An electric lantern keeps the filler of its fuel version, and this part closes the neck against rain and still has to unscrew by hand. Measured from the neck's root, the neck is 12.5 mm high with a 13 mm opening in its top; from 3.5 mm up it carries a rolled round thread of 3 mm pitch, 17.8 mm over the crests and 16 mm over the roots. A knob stands beside the neck, so stay within 12 mm of the neck's axis; we need 100,000 a year for outdoor use, and no fuel ever goes in.

The cap only has to keep rain out and feel right in the fingers, so thin sheet will do: 0.5 mm DC01, painted black. A plain cup of 23 mm is drawn in two steps, and the flutes are rolled into its rim while it is still open. Then the skirt is necked in below the rim to 18.4 mm, and the thread is rolled into it.

The thread follows the neck's round form with 0.25 mm of radial play, which leaves room for paint on both parts. The skirt reaches down to 5 mm above the neck's root, so the cap comes off in (12.5 - 5) / 3 = 2.5 turns. The middle of the top is sunk 0.6 mm below the rim and lands on the neck's upper edge, which stops the cap.

The rim is 23 mm across, 0.5 mm inside the room limit all round. It has 28 flutes, each 0.35 mm deep, for grip. They are shallow and round, so that the rolls can form them without tearing the sheet.

CAD program (FreeCAD, mm):

```python
"""Filler cap."""

import FreeCAD as App
import Part
from FreeCAD import Vector
from math import copysign, cos, tan

T = 0.5  # sheet
NECK_H = 12.5
THREAD_R, THREAD_PITCH, THREAD_DEPTH, THREAD_PLAY = 8.45, 3, 0.9, 0.25
FILLER_R, FILLER_TOP, FILLER_RIM, FILLER_SKIRT = 11.5, 13.6, 3.2, 5
FILLER_HEAD = [(0, NECK_H + T), (8.7, NECK_H + T, 0.5), (9.5, FILLER_TOP, 0.8), (FILLER_R, FILLER_TOP, 1.1)]
FLUTES, FLUTE_R, FLUTE_DEPTH = 28, 1.2, 0.35
Z = Vector(0, 0, 1)


def rounded(corners):
    """Lines and arcs through corners; the inner corners end in their radius."""
    points = [Vector(c[0], 0, c[1]) for c in corners]
    edges = []
    last = points[0]
    for before, corner, after, given in zip(points, points[1:], points[2:], corners[1:]):
        way_in, way_out = (corner - before).normalize(), (after - corner).normalize()
        half = way_in.getAngle(way_out) / 2
        reach = given[2] * tan(half)
        start, end = corner - way_in * reach, corner + way_out * reach
        middle = corner + (way_out - way_in).normalize() * (given[2] * (1 / cos(half) - 1))
        edges += [Part.makeLine(last, start), Part.Arc(start, middle, end).toShape()]
        last = end
    edges += [Part.makeLine(last, points[-1]), Part.makeLine(points[-1], points[0])]
    return Part.Wire(edges)


def inner(corners, t=T):
    """The corners of a wall's other face, t to the right."""
    ways = [Vector(b[0] - a[0], 0, b[1] - a[1]).normalize() for a, b in zip(corners, corners[1:])]
    moved = []
    for corner, u, v in zip(corners, ways[:1] + ways, ways + ways[-1:]):
        shift = (u + v) * (t / (1 + u.dot(v)))
        moved.append((corner[0] + shift.z, corner[1] - shift.x, *(r + t * copysign(1, v.cross(u).y) for r in corner[2:])))
    return moved


def round_thread(r, z0, z1):
    """A core with a round thread of mean radius r."""
    spine = Part.Wire(Part.makeLine(Vector(0, 0, 0), Vector(0, 0, z1 - z0)))
    sweep = Part.BRepOffsetAPI.MakePipeShell(spine)
    sweep.setAuxiliarySpine(Part.makeHelix(THREAD_PITCH, z1 - z0, 1), True, 0)
    sweep.add(Part.Wire(Part.makeCircle(r, Vector(THREAD_DEPTH / 2, 0, 0))))
    sweep.build()
    sweep.makeSolid()
    core = sweep.shape()
    return core.rotated(Vector(0, 0, 0), Z, 360 * z0 / THREAD_PITCH).translated(Vector(0, 0, z0))


under = FILLER_TOP - FILLER_RIM


def body(skin):
    """The solid cap, its surface moved in by skin."""
    core = round_thread(THREAD_R + THREAD_PLAY + T - skin, FILLER_SKIRT - skin, under + 1)
    profile = Part.Face(rounded(inner(FILLER_HEAD + [(FILLER_R, under, 1.1), (0, under)], skin)))
    # the seam of the head falls in a flute
    head = profile.revolve(Vector(0, 0, 0), Z, 360).rotated(Vector(0, 0, 0), Z, 180 / FLUTES)
    flute = Part.makeCylinder(FLUTE_R + skin, FILLER_TOP + 1, Vector(FILLER_R + FLUTE_R - FLUTE_DEPTH, 0, 0))
    flutes = [flute.rotated(Vector(0, 0, 0), Z, (i + 0.5) * 360 / FLUTES) for i in range(FLUTES)]
    return core.fuse(head.cut(flutes))


result = body(0).cut(body(T))
Part.show(result)
```
